- Joins the two levers of a hand tool; one lever swings 57.5° on it.
- Datum: outer face of the near cheek, depth measured inward.
- Near cheek: 0 to 2.65 mm, bore 6.0 mm with a 6.6 mm chamfer at the face. The pin must not turn here.
- Swinging lever: 14 mm wide, bore 6.0 mm, between the cheeks.
- Far cheek: 17.35 to 20 mm, bore 6.0 mm. Both cheeks are aluminium.
- Beyond it: an M5 washer 1 mm thick and an M5 lock nut up to 6.2 mm high, which draw out side play.
- Running play: 0.03 to 0.15 mm on diameter.
- Load: 1,200 N across the pin, shared by the cheeks.
- The owner must be able to tap it out and refit it. Damp and grit are normal.
- Quantity: 50,000 a year.

A plain headed pin with one threaded end suits cold heading, with thread and knurl rolled. C10C forms easily and is strong enough: 1,200 N in double shear on 5.95 mm gives 22 MPa. Nickel plating guards against damp.

The 5.95 mm shank leaves 0.05 mm of play in the bores. Under the head a 6.1 mm knurl, 2.3 mm long, bites into the near cheek, so the pin stays still while the lever turns and the nut is tightened. It can still be tapped out.

The full shank runs to 19.2 mm, so most of the far cheek bears on it and none on thread. A 30 degree cone then leads down to M5 and helps the pin find the bores. At 28.5 mm long it passes at least 1.3 mm through the nut. The head is low and domed, 8.3 mm across, so it covers the chamfer.

The model, in FreeCAD:

```python
"""Pivot pin."""

from math import radians, sqrt, tan

import FreeCAD as App
import Part
from FreeCAD import Vector

PIN_D, PIN_L, PIN_HEAD_D, PIN_RIM, PIN_DOME, PIN_NECK, PIN_CHAMFER = 5.95, 28.5, 8.3, 0.6, 1.2, 0.2, 0.4
KNURL_D = 6.1
KNURL_L = 2.5
SHANK_L = 19.2
SHANK_ANGLE = 30
THREAD_D = 5


def pin_profile(thread_d=THREAD_D):
    """(r, z) from the middle of the tip to the top of the head's rim."""
    tip, shank, knurl, head = thread_d / 2, PIN_D / 2, KNURL_D / 2, PIN_HEAD_D / 2
    cone = (shank - tip) / tan(radians(SHANK_ANGLE))
    return [(0, -PIN_L), (tip - PIN_CHAMFER, -PIN_L), (tip, PIN_CHAMFER - PIN_L), (tip, -SHANK_L - cone), (shank, -SHANK_L),
            (shank, -KNURL_L - PIN_NECK), (knurl, -KNURL_L), (knurl, -PIN_NECK), (knurl + PIN_NECK, 0), (head, 0), (head, PIN_RIM)]


thread_d = THREAD_D

top = Vector(0, 0, PIN_RIM + PIN_DOME)
dome_r = ((PIN_HEAD_D / 2) ** 2 + PIN_DOME**2) / (2 * PIN_DOME)
dome_mid = Vector(PIN_HEAD_D / 4, 0, top.z - dome_r + sqrt(dome_r**2 - (PIN_HEAD_D / 4) ** 2))

points = [top] + [Vector(r, 0, z) for r, z in pin_profile(thread_d)]
outline = Part.makePolygon(points)
dome = Part.Arc(points[-1], dome_mid, top).toShape()
profile = Part.Face(Part.Wire(outline.Edges + [dome]))
result = profile.revolve(Vector(0, 0, 0), Vector(0, 0, 1), 360)

Part.show(result)
```
